This bar holds slack film flat on a table while the operator cuts and tapes it. It works by its own weight, and there is no spring or clamp.

Everything is measured from its pivot, a shoulder screw of 8 mm with a shoulder 20.2 mm long. The table's top is 12 mm below the axis. Forward of the axis, the film lies from 50 to 230 mm, the table is flat to 247 mm and it ends at 255 mm. The film is up to 0.2 mm thick.

In running, the film's upper side passes 1 mm above the table and must not touch the bar. A thumb screw M6 x 35 in the bar, landing on the table beyond the film, then props the bar up by 2°. For threading, the bar is lifted by hand to about 15° and should stop there by itself. Solvent is about. Each machine has four, which makes 24 a year.

Weight is the working force here, so the bar is solid: 304, milled from bar, 20 mm wide and 264.8 mm long. It weighs about 0.9 kg. Let down, it lies free of its pivot screw and presses on the film with its whole weight, 8.7 N. Its centre is 125 mm from the pivot and the film's middle at 140 mm, so it bears across the film's whole width.

- **Underside:** 11.8 mm below the axis, so it lies parallel to the table on film of 0.2 mm. Propped up by 2°, it hangs on its screw 0.2 mm lower and stands 1.7 mm above the table at the film's rear edge, which leaves 0.7 mm over the running film.
- **Pivot hole:** 8.4 mm, so that the bar can sink by 0.2 mm and lie flat on thinner film too. In a close hole of 8 mm it would tip forward on such film and bear on the front edge alone, with 8.7 x 125 / 230 = 4.7 N.
- **Heel:** behind the film the underside rises to 2 mm above the table. The heel ends 9.8 mm behind the axis and touches the table at 12°. Lifted further, the bar takes up the play in its pivot hole and stops firmly at 15°, where 10 cos 15° + 9.8 sin 15° = 12.2 mm. A heel of 9 mm would let it go on to 17°.
- **Thumb screw:** tapped M6 at 239 mm. Its tip lands over 8 mm outside the film and on the flat of the table.
- **Width:** 20 mm leaves 0.2 mm of play on the screw's shoulder.

CAD program (build123d, mm):

```python
"""Splice bar. Its knob jacks it off the running film; let down, it lies flat on the slack film and holds it by its weight.

y runs to the rear from the machine's front, and z up from the table's top, so the pivot's axis lies at y = 420, z = 12.
"""

from build123d import *

WEB_Y = 280
WEB_T = 0.2
FACE = 200
FACE_1 = WEB_Y + FACE / 2
SPLICE_FRONT = 165
SPLICE_PIVOT = (420, 12)
SPLICE_KNOB_Y = 181
X, Y, Z = Vector(1, 0, 0), Vector(0, 1, 0), Vector(0, 0, 1)
CUT = Mode.SUBTRACT


def discs(spots, d):
    with BuildSketch(mode=Mode.PRIVATE) as sketch:
        with Locations(*spots):
            Circle(d / 2)
    return sketch.sketch


def outline(corners):
    """A polygon through (u, v), or (u, v, radius) where the corner is round."""
    points = [corner[:2] for corner in corners]
    if sum(a[0] * b[1] - a[1] * b[0] for a, b in zip(points, points[1:] + points[:1])) < 0:
        points.reverse()
    with BuildSketch(mode=Mode.PRIVATE) as sketch:
        Polygon(*points, align=None)
        for u, v, radius in (corner for corner in corners if len(corner) == 3):
            fillet(sketch.vertices().sort_by_distance((u, v, 0))[0], radius)
    return sketch.sketch


def across(axis):
    return Plane.YZ if axis == X else Plane.XZ if axis == Y else Plane.XY


def prism(axis, sketch, start, end, mode=Mode.ADD):
    """Extrudes a sketch along an axis."""
    extrude(sketch.moved(Pos(axis * min(start, end)) * across(axis).location), abs(end - start), dir=axis, mode=mode)


def holes(axis, spots, d, start, end):
    prism(axis, discs(spots, d), start, end, CUT)


y, z = SPLICE_PIVOT
with BuildPart() as bar:
    prism(X, outline([(SPLICE_FRONT, WEB_T), (FACE_1, WEB_T), (FACE_1 + 6, 2, 10), (y + 9.8, 2), (y + 9.8, 22), (SPLICE_FRONT, 22, 5)]), -10, 10)
    holes(X, [SPLICE_PIVOT], 8.4, -10, 10)  # loose on its screw of 8, so that the bar sinks flat onto thinner film; the heel's length allows for the play
    holes(Z, [(0, SPLICE_KNOB_Y)], 6, 0, 22)

result = bar.part
```
